Please design the lower bearing of a small rotator, 300 a year. An 11.96 mm ground steel journal turns back and forth through 270° in it, slowly, with up to 0.9 kN of side load, and it must also take the push along the axis. The steel housing has a 14.00 mm seat, 2.15 mm deep, opening downward into a shallow recess. Above the seat the housing's bore narrows to 10.15 mm. Measured from the recess floor, the shaft's flat shoulder lies 0.85 mm below. I want 0.05 mm of end play there. A 16 mm bore, 1 mm cord O-ring sits in the recess round your part and keeps out concrete dust. A little hydraulic oil seeps down to the bearing past the shaft seal above it, but nobody will grease it.

Phosphor bronze runs well against ground steel with little oil, and at this size it is simply turned from bar, with seat, flange and bore in one chucking.

The side load sets the length. The bush is 2.75 mm long overall, and its bore bears over 2.45 mm between the chamfers: 0.9 kN / (12 × 2.45 mm) = 31 MPa, which is fine for slow turning.

The outside is 14.03 mm, a 0.03 mm press in the seat, with a slight taper over the last 0.5 mm to start it straight. Pressing closes the bore a little, so it is bored to 12 mm again in place. A reamer won't do: the housing narrows 0.2 mm beyond the bush, and would stop the reamer before its lead is through.

The flange takes the axial push. At 0.8 mm thick it fills the 0.85 mm to the shoulder except for the 0.05 mm of play. Its 16 mm rim is also the O-ring's seat, so its lower edge is broken by 0.15 mm.

The part in OpenSCAD (millimetres):

```openscad
// Lower bush.

$fn = 96;

PRESS_FIT = 0.03;
ROTOR_GAP = 0.3;
END_PLAY = 0.05;
LOWER_JOURNAL_D = 12;
LOWER_BUSH_D = 14;
LOWER_FLANGE_D = 16;
LOWER_BUSH_TOP = 2.5;
WIPER_DEPTH = 0.55;  // an O-ring round the lower bush's flange keeps grit out

BORE_EDGE = 0.15;

// The outside of a pressed bush whose flange lies under z = 0.
function flanged_bush(flange_d, flange_t, d, length, edge = BORE_EDGE) =
    let (r = (d + PRESS_FIT) / 2)
    [
        [flange_d / 2 - edge, -flange_t],
        [flange_d / 2, edge - flange_t],
        [flange_d / 2, 0],
        [r, 0],
        [r, length - 0.5],
        [r - BORE_EDGE, length]
    ];

// The bore's wall, from top to foot, with a lead-in at both ends.
function inside(bore, foot, top, lead_in = BORE_EDGE) =
    let (r = bore / 2)
    [
        [r + lead_in, top],
        [r, top - lead_in],
        [r, foot + lead_in],
        [r + lead_in, foot]
    ];

flange_t = WIPER_DEPTH + ROTOR_GAP - END_PLAY;
length = LOWER_BUSH_TOP - WIPER_DEPTH;

rotate_extrude()
    polygon(concat(
        flanged_bush(LOWER_FLANGE_D, flange_t, LOWER_BUSH_D, length),
        inside(LOWER_JOURNAL_D, -flange_t, length)
    ));
```
